Between a robot's lower arm and its elbow the harness crosses open air, and people knock against it. Design a guard that covers it and holds it once.

The guard stands on a round boss on the elbow, 36 mm across, with two M5 threads 14 mm apart along y. Their midpoint is the datum, with z away from the boss. The harness, 22 mm thick, runs along x under the guard; at x = 94, y = 20 its centre is at z = 106 mm, and it needs a tie there. Then it turns down into the elbow, through a grommet 55 mm across at x = 55, y = 44. Cover it to within 20 mm of the elbow axis, which is at x = 193, y = 15. Round that axis the end of the lower arm turns, with a radius of 81 mm, and reaches z = 80.

Someone may lean on the guard: 200 N toward the elbow at x = 180. 500 a year.

The lean of 200 N settles this part. It acts 167 mm beyond x = 13, where the foot bends up off the boss, and the foot is 44 mm wide: in 5 mm sheet that makes 33,400 N mm / 183 mm³ = 182 MPa, about half the yield of S355. In 3 mm sheet it would be about 500 MPa, and the guard would stay bent.

So it is one strip of 5 mm S355, cut by laser, folded twice and powder coated. The upright stands 25.5 mm from the screws, clear of the turning arm, and widens from 44 to 80 mm on its way up. The roof has its top at z = 122, which puts its underside at 117, just on the harness and 37 mm above the arm's end. It runs to x = 192 and narrows to 72 mm, with round corners.

Over the grommet the roof falls short: its edge is at y = 40, and the harness there reaches y = 44 + 11 = 55, so 15 mm of it is bare from above. On that side the upright and the roof must widen to y = 60 at the bend between them, which leaves the roof's edge at y = 57 over the grommet. The foot and its stress stay as they are.

Two slots, 12 by 5 mm and 18 mm apart, take the cable tie at x = 94.

The model, in CadQuery:

```python
"""Cable guard."""

import cadquery as cq

CLEAR = {3: 3.4, 4: 4.5, 5: 5.5, 6: 6.6, 8: 9, 10: 11, 16: 18}

TIE_PITCH = 14

GUARD_T = 5
GUARD_H = 122
GUARD_TIE = (94, 20)

heel, upright, tip = 10, 25.5, 192
widths = [(44, 44), (44, 80), (80, 72)]
slot_l = 12

r = 2 * GUARD_T  # inside its bends
bend = r + GUARD_T / 2
back, front = upright - GUARD_T / 2, upright + GUARD_T / 2
x0, x1 = upright - bend, upright + bend  # where the foot ends and the top begins
z0, z1 = GUARD_T + r, GUARD_H - GUARD_T - r  # the upright between its bends

# The bent strip from the side
side = (
    cq.Workplane("XZ")
    .moveTo(-heel, 0)
    .lineTo(x0, 0)
    .tangentArcPoint((front, z0), relative=False)
    .lineTo(front, z1)
    .tangentArcPoint((x1, GUARD_H - GUARD_T), relative=False)
    .lineTo(tip, GUARD_H - GUARD_T)
    .lineTo(tip, GUARD_H)
    .lineTo(x1, GUARD_H)
    .tangentArcPoint((back, z1), relative=False)
    .lineTo(back, z0)
    .tangentArcPoint((x0, GUARD_T), relative=False)
    .lineTo(-heel, GUARD_T)
    .close()
    .extrude(widths[1][1], both=True)
)

# Its widths, seen along X and from above
foot_w, top_w, tip_w = widths[0][0], widths[1][1], widths[2][1]
along_x = (
    cq.Workplane("YZ")
    .polyline([
        (-foot_w / 2, 0), (foot_w / 2, 0), (foot_w / 2, z0), (top_w / 2, z1), (top_w / 2, GUARD_H),
        (-top_w / 2, GUARD_H), (-top_w / 2, z1), (-foot_w / 2, z0),
    ])
    .close()
    .extrude(tip, both=True)
)
above = (
    cq.Workplane("XY")
    .polyline([
        (-heel, -top_w / 2), (x1, -top_w / 2), (tip, -tip_w / 2),
        (tip, tip_w / 2), (x1, top_w / 2), (-heel, top_w / 2),
    ])
    .close()
    .extrude(GUARD_H)
)

strip = side.intersect(along_x).intersect(above)
strip = strip.edges("|Z and <X").fillet(4)
strip = strip.edges("|Z and >X").fillet(tip_w / 5)

# Two screws in the foot, two slots for a cable tie in the top
holes = (
    cq.Workplane("XY")
    .pushPoints([(0, -TIE_PITCH / 2), (0, TIE_PITCH / 2)])
    .circle(CLEAR[5] / 2)
    .extrude(GUARD_T)
)
slots = (
    cq.Workplane("XY", origin=(0, 0, GUARD_H - GUARD_T))
    .pushPoints([(GUARD_TIE[0], GUARD_TIE[1] + y) for y in (-9, 9)])
    .slot2D(slot_l, GUARD_T)
    .extrude(GUARD_T)
)

result = strip.cut(holes).cut(slots)
```
